A potted connection box on a solar module needs a cover that keeps rain and knocks off the potting. The potting does the sealing.

- Datum: centre of the box's rim. The rim is 85 x 81 mm with 13.5 mm corners.
- On each of the two 85 mm sides, at x = ±16 mm, the wall has wedges 7 mm wide. They grow from flush at the rim to 1 mm proud at 10 mm below it, then fall back under a 20° slope.
- On a short side a lead leaves in a sleeve whose top is 4.1 mm below the rim.
- A mounting beam may pass 49 mm from the centre in y.
- It is pressed on by machine, without screws, and never opened in service.
- Sun, rain, -40 to +85 °C; self-extinguishing.
- 1,500,000 a year.

A shallow cap, 88 x 84 mm, goes over the rim rather than into it, so water runs off outside the box. It is injection moulded in flame-retardant polycarbonate, with a 2 mm plate and a 1.2 mm skirt that clears the rim by 0.3 mm all round. The skirt is 3 mm deep and ends 1.1 mm above the lead's sleeve. A chamfer inside it finds the rim.

Four loops, 14 mm wide and 12 mm long, hang from the plate and snap over the wedges. Gaps of 1.5 mm part them from the skirt so that they can flex. Each loop springs out about 0.5 mm on a 10 mm length; at 1.2 mm thick that is a strain of under 1%.

The eyes are 8.5 mm wide for the 7 mm wedges, and reach 10.15 mm down, so the lower bar closes just under the wedge. The wedge's slope draws it down snug. Two slides in the mould form the eyes.

CAD program (CadQuery, mm):

```python
"""Lid. A cap that sheds water over the box's rim."""

import cadquery as cq

LID_W = 88
LID_L = 84
LID_R = 15
LID_T = 2
LID_EDGE_R = 1.5
SKIRT_T, SKIRT_H, LID_PLAY, LID_LEAD = 1.2, 3, 0.3, 0.5
DRAFT = 1
CATCH_X = 16
LOOP_W, LOOP_L, LOOP_EYE, LOOP_GAP, LOOP_TAPER = 14, 12, (8.5, 10.15), 1.5, 0.2  # the lid's latches
SIDES = (-1, 1)

outer, inner = LID_L / 2, LID_L / 2 - SKIRT_T
catches = [(s * CATCH_X, 0) for s in SIDES]

outline = cq.Sketch().rect(LID_W, LID_L).vertices().fillet(LID_R)
lid = (
    cq.Workplane("XY")
    .placeSketch(outline)
    .extrude(LID_T, taper=DRAFT)
    .faces(">Z")
    .edges()
    .fillet(LID_EDGE_R)
)

# skirt
cavity = (
    cq.Workplane("XY")
    .rect(LID_W - 2 * SKIRT_T, LID_L - 2 * SKIRT_T)
    .extrude(-SKIRT_H)
    .edges("|Z")
    .fillet(LID_R - SKIRT_T)
)
skirt = (
    cq.Workplane("XY")
    .rect(LID_W, LID_L)
    .extrude(-SKIRT_H)
    .edges("|Z")
    .fillet(LID_R)
    .cut(cavity)
)
rim = skirt.faces("<Z").val().innerWires()[0]
skirt = skirt.newObject(rim.Edges()).chamfer(LID_LEAD)
gaps = (
    cq.Workplane("XY")
    .pushPoints(catches)
    .rect(LOOP_W + 2 * LOOP_GAP, LID_L)
    .extrude(-SKIRT_H)
)
lid = lid.union(skirt.cut(gaps))

# four loops that snap over the wedges
loops = (
    cq.Workplane("YZ")
    .polyline([
        (inner, 0),
        (inner + LOOP_TAPER, 2 * LID_LEAD - LOOP_L),
        (inner + LOOP_TAPER + LID_LEAD, -LOOP_L),
        (outer, -LOOP_L),
        (outer, 0),
    ])
    .close()
    .extrude(LOOP_W / 2, both=True)
    .mirror("XZ", union=True)
)
for s in SIDES:
    lid = lid.union(loops.translate((s * CATCH_X, 0, 0)))
eyes = cq.Workplane("XY").pushPoints(catches).rect(LOOP_EYE[0], LID_L).extrude(-LOOP_EYE[1])
lid = lid.cut(eyes)
lid = (
    lid.edges("|X")
    .filter(
        lambda e: abs(e.Center().z) < 1e-4
        and abs(e.Center().y) < inner + LID_PLAY
        and e.Length() < (LOOP_W - LOOP_EYE[0]) / 2 + LID_PLAY
    )
    .fillet(LID_PLAY)
)

result = lid
```
